In the mouth of a water cannon, a round baffle turns the flow into a thin ring. Something must hold it in the middle of the bore, at the right distance from a three-armed spider upstream.

Along the jet, from the spider's downstream face:
- the spider is 20 thick, from −20 to 0, with a 12.2 mm hole;
- the baffle's upstream face is at 260.4; it is 30 long, also with a 12.2 mm hole, and 82 mm across;
- the bore between spider and baffle is 80 mm, and as little of it as possible should be blocked.

Worst load: 13 bar on the whole baffle, 1.3 × 5,280 mm² = 6,900 N, which pushes it out of the mouth. The baffle must come off from the front for cleaning. The water can be salty or carry foam agent. We build 200 cannons a year.

The distance between spider and baffle sets the ring gap, so two shoulders should fix it, not an adjustment. The stem is therefore 18 mm thick over exactly 260.4 mm, and steps down to 12 at both ends. Each shoulder is a step of 3 mm; its 0.5 mm chamfer and the play in the 12.2 mm hole leave its neighbour at most 2.4 mm to bear on.

Both ends carry M12 threads, 20 long behind the spider and 18 in front. Nuts there take the water's push and leave the stem in tension, so it can't buckle. On the thread's stress area of 84 mm² that makes 6,900 / 84 = 82 MPa, well within what stainless 316 bears. The front nut alone frees the baffle, but only while the rear one holds: nothing else keeps the round stem from turning, and undoing the front nut tends to unscrew the stem from the rear one. Once loose there, stem and baffle could fly out with the jet. So the rear nut must be tightened harder than the front one and set in high-strength threadlocker, the front one in medium, renewed at each cleaning: left dry, it could shake loose and let the baffle fly out.

The 18 mm shank blocks 254 of the bore's 5,027 mm², about 5%.

The stem is 338 mm long in all. It is turned in a collet, so the bar can be fed out and held close to the cut, and then passivated. Stainless 304 would bear the load just as well, but salty water pits it, above all in the crevices under the nuts, and passivating doesn't prevent that. So the stem is made of 316, and both nuts are bought in A4, which is the same steel. Even 316 pits where salt water stays in a crevice, so after salty water the cannon must be flushed with fresh.

CAD program (CadQuery, mm):

```python
"""Baffle stem, stainless steel 316. z runs along the jet; the spider's downstream face, from which the brief measures, is at z = 143.6."""

import cadquery as cq

LEAD_IN = 0.5
OUTLET_L = 122
SPIDER_T = 20
GASKET_FITTED = 1.6
SPIDER_Z = OUTLET_L + GASKET_FITTED
BAFFLE = [(12.2, 404), (30, 404), (82, 413), (82, 422), (30, 434), (12.2, 434)]
STEM = [(0, 108), (12, 108), (12, SPIDER_Z + SPIDER_T), (18, SPIDER_Z + SPIDER_T), (18, BAFFLE[0][1]), (12, BAFFLE[0][1]), (12, 446), (0, 446)]

result = (
    cq.Workplane("XZ")
    .polyline([(d / 2, z) for d, z in STEM])
    .close()
    .revolve(360, (0, 0), (0, 1))
    .faces("<Z or >Z")
    .edges()
    .chamfer(1)
    .edges(cq.selectors.RadiusNthSelector(-1))
    .chamfer(LEAD_IN)
)
```
